- Hangs a robot's tool plate under a side bar and lets it turn.
- Datum: floor of the recess in the plate's underside; heights count upward.
- Plate: aluminium, bore 32, from 0 to 13. The recess below is 5 deep and 54 wide, with a corner radius of 3. Nothing may stand out of it.
- Above the plate, in order: a spacer to 22, a double-row bearing with a bore of 30 to 45.8, and a self-locking nut M30 x 1.5, 11 high.
- Load: half of a 100 kg payload, and up to 220 Nm of tilt.
- The pin must stay put when the nut is driven.
- 40 a year.

Tilt matters more here than weight. Where the pin leaves the plate it is 30 mm thick, and 220 Nm gives 83 MPa there, comfortable for 42CrMo4.

The payload hangs on a head of 42 mm. It is 5 mm high, level with the tool face, and it lies on the flat part of the recess, clear of the corner radius.

The seat in the plate is 32.06 mm, a press of 0.06 that holds the pin while the nut is tightened. It is 12.5 mm long, half a millimetre less than the plate, so that the nut clamps plate, spacer and bearing against the head and never pulls on the seat's shoulder.

Above it the pin runs at 30 mm through spacer and bearing to 57.8, 1 mm past the nut. The thread starts 1 mm below the bearing's top, so the nut can close fully. It is turned from bar, and both seats are ground.

CAD program (FreeCAD, mm):

```python
"""Pivot pin."""

import FreeCAD as App
import Part
from FreeCAD import Vector

B3206 = (30, 62, 23.8)
LEAD_IN = 0.5
TIGHT = 0.06
PIVOT_LIP = 7
CROSS_T = 18
CROSS_GAP = 2
PIVOT_HEAD_D = 42
PIVOT_HEAD_H = 5
PIVOT_HOLE_D = 32
PIVOT_SPACER_H, PIVOT_SEAT_L = CROSS_GAP + PIVOT_LIP, CROSS_T - PIVOT_HEAD_H - LEAD_IN
PIVOT_GRIP = CROSS_T - PIVOT_HEAD_H + PIVOT_SPACER_H + B3206[2]
LOCK_NUT_H = 11
PIVOT_END = PIVOT_GRIP + LOCK_NUT_H + 1


def round_bar(d, z0, z1):
    return Part.makeCylinder(d / 2, z1 - z0, Vector(0, 0, z0))


def lead_ins(part, *rims):
    """Chamfers the round edges about the z axis that are given as (diameter, z)."""
    rounds = [e for e in part.Edges if isinstance(e.Curve, Part.Circle)]
    return part.makeChamfer(LEAD_IN, [e for e in rounds if any(abs(2 * e.Curve.Radius - d) < 0.01 and (e.Curve.Center - Vector(0, 0, z)).Length < 0.01 for d, z in rims)])


pin = round_bar(PIVOT_HEAD_D, -PIVOT_HEAD_H, 0)
pin = pin.fuse(round_bar(PIVOT_HOLE_D + TIGHT, 0, PIVOT_SEAT_L))
pin = pin.fuse(round_bar(B3206[0], 0, PIVOT_END)).removeSplitter()
pin = lead_ins(pin, (PIVOT_HOLE_D + TIGHT, PIVOT_SEAT_L))
pin = pin.makeChamfer(1, [max(pin.Edges, key=lambda e: e.CenterOfMass.z)])

result = pin
Part.show(result)
```
